Job: hold up the front corner of a wooden machine table, one arm at each end of the table, 120 a year. Distances count forward from the front end of the steel side rail that bears the arm.

- The side rail is 100 mm wide. Its top is 50 mm below the board's underside, and the arm is welded to it.
- The board is 25 mm thick, with its front edge at +500 mm.
- Its pilot holes for 4.8 x 19 tapping screws are at +360 and +80 mm, in one line 23 mm in from the table's end. The screws go in from below.
- A pedestal stands on the rail, with its face at -280 mm.
- A person may lean on the board's edge with 500 N.

The worst case is all 500 N on one arm, 500 mm ahead of the rail: 250 N m. I use S235 tube, 30 x 50 x 2, set upright so that it fills the 50 mm under the board. The stress is about 65 MPa at the rail and about 74 MPa at the nearer screw, where holes weaken the section. Yield is 235 MPa.

The tube is sawn to 688 mm. It reaches to +420 mm, and its back end stops 12 mm short of the pedestal.

Each screw has a 5.5 mm hole in the top wall and a 12 mm hole below it. The head passes through the lower hole and bears inside on the top wall, so a short screw is enough.

CAD program (build123d, mm):

```python
"""End arm. Forward is -y: the side rail's front end lies at y = -80 and the pedestal's face at y = 200. z = 0 is the tube's mid-height."""

import math
from build123d import *

UP = (0, 0, 1)
DOWN = (0, 0, -1)
NUT_HOLE = {4: 6, 5: 7, 6: 9, 8: 11}
ARM_TUBE = (30, 50, 2, 4)
END_ARM_Y = -500
END_ARM_SCREWS = (-440, -160)
BEAM_TUBE = (100, 150, 5, 10)
BEAM_Y = 250
BEAM_FACE = BEAM_Y - BEAM_TUBE[0] / 2
BASE = (Align.CENTER, Align.CENTER, Align.MIN)


def outline(points):
    """A face through corner points; a third number rounds that corner."""
    spots, runs = [Vector(*p[:2]) for p in points], []
    for k, p in enumerate(spots):
        r = points[k][2] if len(points[k]) > 2 else 0
        a, b = (spots[k - 1] - p).normalized(), (spots[(k + 1) % len(spots)] - p).normalized()
        half = math.radians(a.get_angle(b)) / 2
        runs.append((p + a * (r / math.tan(half)), p + (a + b).normalized() * (r / math.sin(half) - r), p + b * (r / math.tan(half))) if r else (p,))
    edges = []
    for run, following in zip(runs, runs[1:] + runs[:1]):
        if len(run) == 3:
            edges.append(Edge.make_three_point_arc(*run))
        if (following[0] - run[-1]).length > 1e-6:
            edges.append(Edge.make_line(run[-1], following[0]))
    return Face(Wire(edges))


def prism(face, plane, start, end, mode=Mode.ADD):
    """Extrudes a sketch, laid on the plane, from start to end along the plane's normal."""
    extrude(plane.offset(start) * face, end - start, dir=plane.z_dir, mode=mode)


def rods(d, spots, way, length, mode=Mode.ADD):
    with Locations(*(Plane(p, z_dir=way) for p in spots)):
        Cylinder(d / 2, length, align=BASE, mode=mode)


def holes(d, spots, way, depth):
    rods(d, spots, way, depth, Mode.SUBTRACT)


def rounded_box(w, h, r):
    return outline([(x * w / 2, y * h / 2, r) for x, y in ((-1, -1), (1, -1), (1, 1), (-1, 1))])


def tube(section, plane, start, end):
    w, h, wall, r = section
    prism(Face(rounded_box(w, h, r).outer_wire(), [rounded_box(w - 2 * wall, h - 2 * wall, r - wall).outer_wire()]), plane, start, end)


ALONG_Y = Plane.XZ
front = END_ARM_Y
back = BEAM_FACE - 12
screws = END_ARM_SCREWS
nuts = ()

h, wall = ARM_TUBE[1:3]
with BuildPart() as p:
    tube(ARM_TUBE, ALONG_Y, -back, -front)
    if screws:
        holes(5.5, [(0, y, h / 2) for y in screws], DOWN, wall)
        holes(12, [(0, y, -h / 2) for y in screws], UP, wall)
    if nuts:  # holes for rivet nuts; this arm has none
        holes(NUT_HOLE[4], [(0, y, -h / 2) for y in nuts], UP, wall)

result = p.part
```
